A gearbox drives a wheel axle through a three-piece sliding coupling, because the two shafts may be slightly out of line. This is the piece on the gearbox's shaft.

Datum: the shaft's shoulder.

- Shaft: 14 mm in diameter and 12.5 mm long, with a key 5 mm wide and 12 mm long that stands 2 mm proud.
- The floating middle piece is a 34 mm disc whose near face is 12.9 mm from the datum. Across that face runs a slot 8 mm wide and 3.5 mm deep, which this piece must drive while the disc slides along it.
- All of it turns inside a 36 mm bore.
- Torque: up to 35 N m either way, when the brake closes.
- The middle piece keeps it on the shaft; there is no access for a screw.
- Greased and enclosed. 400 a year.

Torque comes in through a small key and leaves through a slot, and the key is the harder place. At 35 N m its flank sees 35,000 / 8 / (2 × 12) = 182 MPa. That is close to the yield of plain mild steel, so the hub is C45.

The outside is 34 mm, like the disc it drives, with 1 mm to spare all round in the bore. The body is 12.5 mm long, level with the shaft's end, and leaves 0.4 mm to the disc. A tenon stands 3.5 mm beyond it, 7.95 mm wide, to slide in the 8 mm slot. It reaches 3.1 mm in, and its two halves press on the slot with about 47 MPa.

The hub is turned and bored from bar. The 5 mm keyway is broached right through, then both sides of the tenon are milled. Half-millimetre chamfers break the turned edges, and the hub is blackened.

The part in FreeCAD (millimetres):

```python
"""Coupling hub. turned: as it leaves the lathe."""

import FreeCAD as App
import Part
from FreeCAD import Vector

LEAD = 0.5  # lead-in chamfer
OUTPUT_D = 14
OUTPUT_KEYWAY = (5, OUTPUT_D / 2 + 2.3)  # DIN 6885 5 x 5
COUPLING_D = 34
COUPLING_L = 12.5
TENON = (8, 3.5)
TENON_W = TENON[0] - 0.05  # slides in the slot


def block(xs, ys, zs):
    """A box between two values of x, y and z."""
    spans = (xs, ys, zs)
    return Part.makeBox(*(abs(b - a) for a, b in spans), Vector(*(min(s) for s in spans)))


def both(size):
    return -size / 2, size / 2


def sleeve(outer, bore, length):
    return Part.makeCylinder(outer / 2, length).cut(Part.makeCylinder(bore / 2, length))


def flats(shape, z0, z1):
    """Cuts a round end of the coupling back to its tenon."""
    for side in (-1, 1):
        shape = shape.cut(
            block(both(2 * COUPLING_D), (side * TENON_W / 2, side * COUPLING_D), (z0, z1))
        )
    return shape


turned = False

length = COUPLING_L + TENON[1]
hub = sleeve(COUPLING_D, OUTPUT_D, length)
hub = hub.makeChamfer(LEAD, [e for e in hub.Edges if isinstance(e.Curve, Part.Circle)])
if not turned:
    hub = hub.cut(block(both(OUTPUT_KEYWAY[0]), (0, OUTPUT_KEYWAY[1]), (0, length)))
    hub = flats(hub, COUPLING_L, length)

result = hub.removeSplitter()
Part.show(result)
```
